- Job: a skirt round the foot of a suction pool cleaner. It spreads the suction over the floor, draws water in along the floor and carries the cleaner over steps and into the curve of a wall.
- It turns freely on a barrel 88.8 mm across. Measured from the floor, it rests on a sole at 10 mm and is kept down by ribs at 14.5 mm.
- The sole is 106 mm across, and the disc must go on and off over it by hand.
- The foot draws up to 4 m³/h at 0.3 bar, and has openings of its own above the disc.
- The grip must stay low enough for a 100 N haul on the hose.
- The cleaner ships in a box 450 mm wide.
- Chlorinated water, sun, rough concrete. 30,000 a year, plus spares.

Rough floors, steps and a 106 mm sole all ask for something that bends, so the disc is moulded in polyether TPU of 80 Shore A. Its 90 mm bore stretches by 18% over the sole, then runs with 0.6 mm a side.

The plate is a shallow cone 3.5 mm thick. Its underside falls from 8 mm at the hub to the floor at the teeth, so water is drawn in from the edge. Notches between 36 teeth let the rim bend piece by piece. Each tooth carries a fin, 3.6 mm thick at its base, whose nose rises outward at about 42° and lifts the rim over a step. The fins reach 400 mm, which leaves 25 mm a side in the box.

Forty-two holes of 4.5 mm and six of 7 mm, about 900 mm², limit the grip on floors where they stay open. The melt enters all round the bore and runs straight out to every fin.

The model, in build123d:

```python
"""Disc."""

import math
from build123d import *

PLAY = 0.3  # end play of what turns
DISC_R, TOOTH_R, NOTCH_R = 200, 179, 151
DISC_T, DISC_BORE_R, DISC_HUB_R, DISC_HUB_TOP = 3.5, 45, 68, 13.5
NOTCH_Z, CONE_Z = 3, 8  # underside, at the notches and round the hub
FINS, FIN_T, FIN_ROOT_R, FIN_TOP, FIN_NOSE = 36, 3.6, 144, 29.5, 21
TOOTH_W, NOTCH_W = 5, 5
HOLE_GROUPS, HOLE_GROUP_AT, HOLE_SPREAD = 6, -10, 15
HOLE_D, HOLE_RADII, OUTER_HOLE_R = 4.5, (92, 114), 134
VENT_D, VENT_R = 7, 76
PAD_R, PAD_L, PAD_W = 113, 56, 13
SOLE_T = 10
DISC_Z = SOLE_T + PLAY


def outline(plane, *corners):
    """A closed sketch through corners (u, v), or (u, v, radius) where one is rounded."""
    with BuildSketch() as sketch:
        with BuildLine():
            Polyline(*[corner[:2] for corner in corners], close=True)
        make_face()
        for u, v, radius in (corner for corner in corners if len(corner) == 3):
            fillet(sketch.vertices().sort_by_distance((u, v, 0))[0], radius)
    return plane * sketch.sketch


def profile(*corners):
    """Half a section (radius, height), to be revolved about z."""
    return outline(Plane.XZ, *corners)


def one_fin():
    with BuildPart() as fin:
        side = profile((FIN_ROOT_R, NOTCH_Z + 2), (DISC_R - 1, FIN_TOP, 3), (DISC_R + 0.5, FIN_NOSE, 4), (TOOTH_R - 1, 1))
        extrude(side, FIN_T, both=True)
        thinning = FIN_TOP * math.tan(math.radians(1))
        taper = outline(Plane.YZ, (-FIN_T / 2, 0), (FIN_T / 2, 0), (FIN_T / 2 - thinning, FIN_TOP), (thinning - FIN_T / 2, FIN_TOP))
        extrude(taper, DISC_R + 1, dir=(1, 0, 0), mode=Mode.INTERSECT)
    return fin.part


fin = one_fin()
with BuildPart() as disc:
    # A shallow cone with a raised hub that rides on the foot's sole.
    revolve(profile((DISC_BORE_R, DISC_Z, 1), (DISC_HUB_R - 2, DISC_Z), (DISC_HUB_R + 2, CONE_Z), (NOTCH_R, NOTCH_Z), (TOOTH_R + 1, 0), (TOOTH_R + 1, DISC_T), (NOTCH_R, NOTCH_Z + DISC_T),
                    (DISC_HUB_R + 3, CONE_Z + DISC_T), (DISC_HUB_R, DISC_HUB_TOP, 4), (DISC_BORE_R, DISC_HUB_TOP, 1)), Axis.Z)
    pitch, notch = 360 / FINS, math.degrees(NOTCH_W / 2 / NOTCH_R)
    tooth = [Vector(NOTCH_R, 0).rotate(Axis.Z, notch - pitch / 2), Vector(TOOTH_R, -TOOTH_W / 2), Vector(TOOTH_R, TOOTH_W / 2), Vector(NOTCH_R, 0).rotate(Axis.Z, pitch / 2 - notch)]
    with BuildSketch(Plane.XY.offset(-1)) as star:
        Polygon(*[point.rotate(Axis.Z, k * pitch) for k in range(FINS) for point in tooth], align=None)
        fillet(star.vertices(), 2.5)
    extrude(amount=FIN_TOP, mode=Mode.INTERSECT)
    with PolarLocations(0, FINS):
        add(fin)
    # The blank pad for the maker's name.
    between = HOLE_GROUP_AT - 180 / HOLE_GROUPS
    fall = (CONE_Z - NOTCH_Z) / (NOTCH_R - DISC_HUB_R - 3)
    with Locations(Rot(0, 0, between) * Location((PAD_R, 0, NOTCH_Z + DISC_T + (NOTCH_R - PAD_R) * fall), (0, math.degrees(math.atan(fall)), 0))):
        Box(PAD_L, PAD_W, 1)
    # Holes that limit the grip on the floor.
    with BuildSketch():
        for radius in HOLE_RADII:
            for aside in (-HOLE_SPREAD, 0, HOLE_SPREAD):
                with PolarLocations(radius, HOLE_GROUPS, HOLE_GROUP_AT + aside):
                    Circle(HOLE_D / 2)
        with PolarLocations(OUTER_HOLE_R, HOLE_GROUPS, HOLE_GROUP_AT):
            Circle(HOLE_D / 2)
        with PolarLocations(VENT_R, HOLE_GROUPS, between):
            Circle(VENT_D / 2)
    extrude(amount=FIN_TOP, mode=Mode.SUBTRACT)

result = disc.part
```
